A plastic fork steers a bottle gripper along a fixed rod, and this stem holds the fork. It stands in a 5 mm steel flange, in an 11.6 mm hole that leans 30° from upright. Take as datum the point where its axis leaves the flange's top. On that top, a weld lip 0.7 mm high surrounds the hole; it is 16 mm long in the direction of the lean and 14 mm wide at its base, with 45° sides, and its middle lies 0.3 mm from the datum, toward the side to which the stem leans. The fork has an 8.5 mm bore, 23.3 mm long, and a lower end 14.7 mm across; it must swivel freely, clear the flange, and keep 0.7 mm of end play for swelling. A 10 mm washer and an M5 × 8 screw hold it on. The rod pushes sideways with up to 40 N, as far as 48 mm above the fork's lower end. The flange's underside must stay flat. Rinse water to 60 °C; 400 a year.

The lean decides how high the fork may start. Its lower edge dips by 7.35 mm × tan 30° = 4.2 mm along the axis, so I put the shoulder at 4.9 mm, which leaves about 0.6 mm over the flange's flat top and 0.5 mm over the edge of its lip.

Above the shoulder comes a journal of 8.35 mm, 24 mm long. That gives 0.15 mm of play in the bore and 0.7 mm at the end, because the washer clamps on the stem and not on the fork. An M5 hole 9 mm deep takes the screw. At its root the journal sees 40 N × 48 mm / 57 mm³ = 34 MPa.

The foot is 11.5 mm bar, sawn at 30° so that it lies parallel to the flange. It stops 2 mm above the underside. The pocket left there is filled with weld and dressed flat, which carries the load and closes the gap from below. On top, the lip is fused to the stem all round and keeps the rinse water out of the gap.

I use 304 bright bar: its outside needs no turning, only the journal does.

CAD program (FreeCAD, mm):

```python
"""Stem. Along z, from where its axis leaves the flange."""

from math import cos, radians
import FreeCAD as App
import Part
from FreeCAD import Vector

RUN_WET = 0.15  # play in the fork's bore, taken off the journal
LEAD = 0.3  # lead-in chamfers
PLATE = 5
M5 = 5
END_THREAD = 9
LEAN, STEM_D, STEM_SHOULDER = 30, 11.5, 4.9
PLUG_WELD = 2  # fills the flange's hole under the stem, and is dressed flush
JOURNAL_D, JOURNAL_L = 8.5, 24


def rims(part, *circles):
    """The round edges (diameter, z) of a piece."""
    return [e for e in part.Edges if isinstance(e.Curve, Part.Circle) for d, z in circles
            if abs(e.Curve.Radius - d / 2) < 1e-3 and abs(e.Curve.Center.z - z) < 1e-3 and abs(e.Curve.Axis.z) > 0.999]


STEM_FOOT = (PLUG_WELD - PLATE) / cos(radians(LEAN))
STEM_TOP = STEM_SHOULDER + JOURNAL_L

journal = JOURNAL_D - RUN_WET
part = Part.makeCylinder(STEM_D / 2, STEM_SHOULDER + STEM_D, Vector(0, 0, -STEM_D))
part = part.fuse(Part.makeCylinder(journal / 2, JOURNAL_L, Vector(0, 0, STEM_SHOULDER))).removeSplitter()

size = 4 * STEM_D
below = Part.makeBox(size, size, size, Vector(-size / 2, -size / 2, -size))
below.rotate(Vector(0, 0, 0), Vector(0, 1, 0), -LEAN)
below.translate(Vector(0, 0, STEM_FOOT))
part = part.cut(below)

part = part.cut(Part.makeCylinder(M5 / 2, END_THREAD, Vector(0, 0, STEM_TOP - END_THREAD)))
part = part.makeChamfer(LEAD, rims(part, (journal, STEM_TOP)))

result = part
Part.show(result)
```
